- Receives a drone's removable right wing inside the fuselage. 50 a year.
- Datum: middle plane x = 0, y forward from the tail, z = 0 at the seat.
- Seat: flat ledge with M4 screws at (135, 892) and (135, 916).
- A 12 mm tube crosses to the other wing's socket along x at y = 873, z = 10, and ends at x = 162. It is glued.
- Wing frame: origin (178, 788, 6), leading edge raised 12 degrees, tip raised 3.4 degrees. Spar 12 mm, 70 forward, reaching 60 inboard, with a 12 mm lamp socket glued behind it. Peg 8 mm, 150 forward, reaching 45 inboard.
- Lock: a 5 mm pin, square to the wing, 13 outboard and 110 forward. The wing root has a slot there, 14.8 wide, 8.8 high and 25 deep, its middle 1.6 below the plane of the spar's and the peg's axes.
- The shell, half width about 177, is notched 20 wide from below at the slot, and 16.7 at the narrowest.
- Room: x above 100.
- Gust: 25 N upward, 300 out from the wing's origin.

Three bores, two of them tilted with the wing, and a locking tongue must sit exactly to each other. Printing them as one piece of PA12 avoids any setting up.

The gust bends the spar with 25 N x 315 mm = 7.9 N m at the block's outer face. The ledge shouldn't carry that. The spar therefore lies beside the cross tube in one block, x = 108 to 163, and the bending passes over to the tube and the other wing. The spar's bearing forces are about 260 N, spread over 45 mm of bore.

The spar's bore is 12.3 mm and the peg's 8.3 mm, so the wing slides in by hand. Both have about 4 mm of nylon round them. The peg, 80 mm ahead, stops the wing from twisting.

A 14 x 8 mm tang reaches out through the shell's notch into the wing root, with a 5.2 mm hole for the pin. Its web, 13 mm wide, stands in the notch and joins it to the base. The base is 9 mm thick, with two 4.5 mm screw holes.

The part in build123d (millimetres):

```python
"""Wing socket right."""

import functools
import math
from build123d import *

SIDES = (-1, 1)  # left (port), right
BASE = (Align.CENTER, Align.CENTER, Align.MIN)
FLIP = Rot(0, 180, 0)
BOND = 0.2
M4_CLEAR = 4.5
LOCK_HOLE = 5.2
HULL_SINK = 30  # the centres of the shell's sections lie so far under z = 0
HULL_ROWS = ((3, 14, 10), (31, 58, 40), (89, 102, 73), (175, 138, 108), (284, 163, 143), (412, 176, 178), (553, 181, 212), (700, 181, 244),
             (847, 178, 268), (988, 171, 280), (1116, 160, 275), (1225, 140, 247), (1311, 110, 195), (1369, 69, 123), (1399, 12, 22))  # y, half width, height
WING_ROOT, WING_DIHEDRAL, WING_INCIDENCE = (178, 788, 6), 3.4, 12
SPAR_D = 12
SPAR_Y = 70
PEG_D = 8
PEG_Y = 150
WING_BLOCK_X, WING_BASE, WING_SCREW_Y = (108, 163), ((128, 150), (842, 948), (0, 9)), (892, 916)
TANG_X = (-34, 24)
TANG_Y = 110
TANG_W = 14
TANG_Z = (-5.6, 2.4)
WING_LOCK_X = 13
BRIDGE = Pos(0, 873, 10)
LEDGE_HOLE_X = 135
LOCK_STACK = 19.4


def point(frame, x=0, y=0, z=0):
    return (frame * Pos(x, y, z)).position


WING_SCREWS = [Pos(s * LEDGE_HOLE_X, y, 0) for s in SIDES for y in WING_SCREW_Y]
WINGS = [Pos(s * WING_ROOT[0], *WING_ROOT[1:]) * Rot(0, -s * WING_DIHEDRAL, 0) * Rot(WING_INCIDENCE, 0, 0) * (FLIP if s < 0 else Pos()) for s in SIDES]
WING_LOCKS = [wing * Pos(WING_LOCK_X, TANG_Y, s * (TANG_Z[1] - LOCK_STACK)) * (FLIP if s > 0 else Pos()) for s, wing in zip(SIDES, WINGS)]


def rounded(corners):
    """A face through corners (x, y) or (x, y, radius)."""
    spots, edges, ends = [Vector(*c[:2]) for c in corners], [], []
    for k, (corner, p) in enumerate(zip(corners, spots)):
        a, b = (spots[k - 1] - p).normalized(), (spots[(k + 1) % len(spots)] - p).normalized()
        r, half = corner[2] if len(corner) > 2 else 0, math.acos(a.dot(b)) / 2
        ends.append((p + a * (r / math.tan(half)), p + b * (r / math.tan(half))))
        if r:
            edges.append(Edge.make_three_point_arc(ends[-1][0], p + (a + b).normalized() * (r / math.sin(half) - r), ends[-1][1]))
    edges += [Edge.make_line(ends[k - 1][1], ends[k][0]) for k in range(len(ends))]
    face = Face(Wire(edges))
    return face if face.normal_at().Z > 0 else -face


def rod(places, d, start, end, mode=Mode.ADD):
    """A cylinder along the z axis of each place."""
    with Locations(*[p * Pos(0, 0, start) for p in (places if isinstance(places, list) else [places])]):
        Cylinder(d / 2, end - start, align=BASE, mode=mode)


def bore(places, d, start, end):
    rod(places, d, start, end, Mode.SUBTRACT)


def block(xs, ys, zs, mode=Mode.ADD):
    with Locations((xs[0], ys[0], zs[0])):
        Box(xs[1] - xs[0], ys[1] - ys[0], zs[1] - zs[0], align=Align.MIN, mode=mode)


def about(size, centre=0):
    return centre - size / 2, centre + size / 2


ALONG_X = Rot(0, 90, 0)
ALONG_Y = Rot(-90, 0, 0)


@functools.cache
def arched(rows, wall=0.0, sink=0):
    """Half ellipses lofted along y through rows (y, half width, height); with a wall, the room inside."""
    sections = []
    for k, (y, *axes) in enumerate(rows):
        before, after = rows[max(k - 1, 0)], rows[min(k + 1, len(rows) - 1)]
        slopes = [math.atan2(after[i] - before[i], after[0] - before[0]) for i in (1, 2)]
        shift = wall * math.sin(sum(slopes) / 2)
        a, h = (v - (wall - shift * math.sin(s)) / math.cos(s) for v, s in zip(axes, slopes))
        spots = [Vector(a * math.cos(i * math.pi / 8), y + shift, h * math.sin(i * math.pi / 8) - sink) for i in range(9)]
        arch = Edge.make_spline(spots, [Vector(0, 0, s * h * math.pi / 8) for s in (1, -1)], parameters=list(range(9)), scale=False)
        sections.append(Wire([arch, Edge.make_line(spots[-1], spots[0])]))
    return Solid.make_loft(sections)


def dome(wall=0.0):
    return arched(HULL_ROWS, wall, HULL_SINK)


@functools.cache
def make_wing_socket_right():
    wing, (_, ys, zs) = WINGS[1], WING_BASE
    heel = point(wing, TANG_X[0], TANG_Y, sum(TANG_Z) / 2)
    with BuildPart() as tang:
        block((heel.X, 200), about(TANG_W - 1, heel.Y), (0, heel.Z))
        add(dome(), mode=Mode.INTERSECT)
        bore(Pos(heel.X + 17, heel.Y, 11) * ALONG_Y, 15, -TANG_W, TANG_W)
        near, far = about(TANG_W, TANG_Y)
        plan = rounded([(TANG_X[0] - 1, near), (TANG_X[1], near, 4), (TANG_X[1], far, 4), (TANG_X[0] - 1, far)])
        extrude(wing * Pos(0, 0, TANG_Z[0]) * plan, TANG_Z[1] - TANG_Z[0])
    with BuildPart() as part:
        block(*WING_BASE)
        for y, d, xs in ((PEG_Y, PEG_D, WING_BASE[0]), (SPAR_Y, SPAR_D, WING_BLOCK_X)):
            with Locations(wing * Pos(-40, y, d / 2 + 4)):
                Box(80, d + 8, 60, align=(Align.CENTER, Align.CENTER, Align.MAX))
            block(xs, (ys[0] - 10, ys[1] + 10), (0, 60), Mode.INTERSECT)
        block(WING_BLOCK_X, about(SPAR_D + 8, BRIDGE.position.Y), about(SPAR_D + 8, BRIDGE.position.Z))
        bore(BRIDGE * ALONG_X, SPAR_D + BOND, *WING_BLOCK_X)
        for y, d in ((SPAR_Y, SPAR_D), (PEG_Y, PEG_D)):
            bore(wing * Pos(0, y, 0) * ALONG_X, d + 0.3, -80, 10)
        add(tang.part)
        bore(WING_LOCKS[1], LOCK_HOLE, -40, 0)
        bore(WING_SCREWS[2:], M4_CLEAR, *zs)
    return part.part


result = make_wing_socket_right()
```
